- First gear of a servo, on the motor's shaft.
- Datum: shaft axis, z = 0 at the motor's front face.
- Shaft: Ø1.5, with a flat that leaves 1.3 mm, from z = 2.6 to the end at z = 5.0.
- Drives a brass wheel: 36 teeth, module 0.3, 20°, shift −0.5, at 6.75 mm centres, teeth at z 3.05 to 4.35. Ratio 4:1.
- Room: the motor's nose ends at z = 1.4; another wheel passes over at z = 5.75.
- Load: 14 mN·m at stall; 15,500 rpm unloaded.
- Grease on the teeth, 0 to 40 °C.
- The servo is built 100,000 times a year, with one of these in each.

Nine teeth give the 4:1. They need a shift of at least (17 − 9) / 17 = 0.47 against undercut and get 0.5, for a tip diameter of 3.51 mm.

Tooth force is only 0.014 / 0.00135 = 10 N, so brass is strong enough and cuts fast.

The root diameter is 2.25 mm, which leaves about 0.37 mm of brass over the shaft. A press fit could split that. The bore is therefore D-shaped, broached with 0.02 mm of play, and glued: the flat takes the torque and the glue only keeps the pinion in place. A countersink of 1.9 mm at the foot leads the shaft in and leaves room for the round part below the flat.

The pinion is 2.6 mm long, from z = 2.4 to the shaft's end. It overlaps the wheel by 0.65 mm on each side, so their heights needn't match closely.

CAD program (build123d, mm):

```python
"""Motor pinion. Its foot is z = 0 here, which is z = 2.4 from the motor's front face."""

import math
from collections import namedtuple
from build123d import *

Gear = namedtuple("Gear", "module teeth shift tip_d backlash pressure")
PINION_THINNING, TOPPING = 0.02, 0.15  # topping leaves the pinion's teeth a land of a third of the module


def mesh(module, pinion, wheel, shift, backlash):
    """A 20 degree pinion and its wheel, shifted equally and oppositely."""
    return (Gear(module, pinion, shift, round(module * (pinion + 2 + 2 * (shift - TOPPING)), 2), PINION_THINNING, 20),
            Gear(module, wheel, -shift, round(module * (wheel + 2 - 2 * shift), 2), round(backlash - PINION_THINNING, 3), 20))


def root_d(gear):
    return gear.module * (gear.teeth - 2.5 + 2 * gear.shift)


def polar(radius, degrees, about=(0, 0)):
    return (about[0] + radius * math.cos(math.radians(degrees)), about[1] + radius * math.sin(math.radians(degrees)))


SMALL_PINION, FIRST_WHEEL = mesh(0.3, 9, 36, 0.5, 0.06)  # this pinion and the brass wheel that it drives
BUSH_LEAD = 0.2
MOTOR_SHAFT_D, MOTOR_FLAT, MOTOR_PINION_L = 1.5, 1.3, 2.6
MOTOR_PINION_PLAY = 0.02  # the thin pinion slips on over the shaft's flat, and retaining compound holds it


def patch(x0, x1, width, radius=0.0, y=0.0):
    """A rectangle from x0 to x1."""
    with BuildSketch() as sketch:
        with Locations(((x0 + x1) / 2, y)):
            RectangleRounded(x1 - x0, width, radius) if radius else Rectangle(x1 - x0, width)
    return sketch.sketch


def turned(profile):
    """A body of revolution about z through (radius, z) corners."""
    with BuildPart() as part:
        with BuildSketch(Plane.XZ):
            Polygon(*profile, align=None)
        revolve(axis=Axis.Z)
    return part.part


def teeth_plan(gear, outside=None):
    """Involute teeth, the first on +x; outside tops them."""
    pitch = gear.module * gear.teeth / 2
    alpha = math.radians(gear.pressure)
    base, root, tip = pitch * math.cos(alpha), root_d(gear) / 2, (outside or gear.tip_d) / 2
    thickness = gear.module * (math.pi / 2 + 2 * gear.shift * math.tan(alpha)) - gear.backlash

    def flank(radius, side):
        angle = math.acos(min(base / radius, 1))
        return polar(radius, side * math.degrees(thickness / (2 * pitch) + math.tan(alpha) - alpha - math.tan(angle) + angle))

    start = max(base, root)
    radii = [start + (tip - start) * (k / 4) ** 1.5 for k in range(5)]
    with BuildSketch() as tooth:
        with BuildLine():
            for side in (-1, 1):
                Line((0, 0), flank(start, side))
                Spline(*[flank(r, side) for r in radii])
            ThreePointArc(flank(tip, -1), (tip, 0), flank(tip, 1))
        make_face()
    with BuildSketch() as sketch:
        Circle(root)
        with PolarLocations(0, gear.teeth):
            add(tooth.sketch)
    return sketch.sketch


def countersink(diameter, z, way):
    """A 90 degree cone with its mouth at that height."""
    return turned([(0, z), (diameter / 2, z), (0, z + way * diameter / 2)])


def flatted_plan(play=0.0):
    """The end of the motor's shaft, its flat on +x."""
    with BuildSketch() as sketch:
        Circle((MOTOR_SHAFT_D + play) / 2)
        add(patch(MOTOR_FLAT + (play - MOTOR_SHAFT_D) / 2, MOTOR_SHAFT_D, MOTOR_SHAFT_D), mode=Mode.SUBTRACT)
    return sketch.sketch


with BuildPart() as part:
    extrude(teeth_plan(SMALL_PINION), MOTOR_PINION_L)
    extrude(flatted_plan(MOTOR_PINION_PLAY), MOTOR_PINION_L, mode=Mode.SUBTRACT)
    add(countersink(MOTOR_SHAFT_D + 2 * BUSH_LEAD, 0, 1), mode=Mode.SUBTRACT)

result = part.part
```
